The front edge of a cargo platform is a sill that goods are slid over. It closes the deck frame and must carry the full 4.9 kN of a load resting anywhere along it.

From the deck's front left corner, at the frame's underside: the deck is 1,000 mm wide. Side beams, 40 mm wide and 40 mm high, run back from both ends, with their front ends cut at 45°. Two support arms, 80 mm wide and 40 mm high, meet the sill's back face at 130 to 210 mm and 790 to 870 mm. A 3 mm deck plate lies on top, 40 mm up, starting 5 mm behind the front face. The floor is only 5 mm below the underside at the lowest stop.

Dry indoor use; make 300 a year.

The height is settled by the deck plate above and the floor below, so strength has to come from wall thickness. The worst place is midway between the arms, 580 mm apart: 4,905 × 580 / 4 = 711 Nm. A 40 × 40 × 3 mm square tube has a section modulus of about 4.8 cm³, giving about 150 MPa. Mild steel S235 carries that.

Outside the arms, the beam overhangs 130 mm. The full load at a corner gives 640 Nm, slightly less.

The tube is sawn with a 45° mitre at each end, 1,000 mm long at the front and 920 mm at the back. The mitres meet the side beams' cuts and close the tube ends without caps. It is MIG welded to side beams, arms and deck plate, then painted.

CAD program (CadQuery, mm):

```python
"""Front beam, drawn along z from left to right, with +x to the back and +y up.

The origin lies on the tube's axis, 20 mm right of, behind and above the brief's corner.
"""

import math

import cadquery as cq

DECK_W = 1000
BEAM = 40
DECK_TUBE = (BEAM, BEAM, 3)
FRONT_BEAM = (DECK_TUBE, DECK_W - BEAM, 45, -45)


def tube(section, length, start=0, end=0):
    """Hollow section along z. Mitres pass through the axis, and shorten the +x side."""
    w, h, wall = section
    blank = cq.Workplane("XY", origin=(0, 0, -w))
    outer = blank.rect(w, h).extrude(length + 2 * w).edges("|Z").fillet(1.5 * wall)
    inner = (
        blank.rect(w - 2 * wall, h - 2 * wall)
        .extrude(length + 2 * w)
        .edges("|Z")
        .fillet(0.5 * wall)
    )
    rise_start = w * math.tan(math.radians(start))
    rise_end = w * math.tan(math.radians(end))
    mitred = (
        cq.Workplane("XZ")
        .polyline(
            [
                (-w, -rise_start),
                (w, rise_start),
                (w, length + rise_end),
                (-w, length - rise_end),
            ]
        )
        .close()
        .extrude(h, both=True)
    )
    return outer.cut(inner).intersect(mitred)


result = tube(*FRONT_BEAM)
```
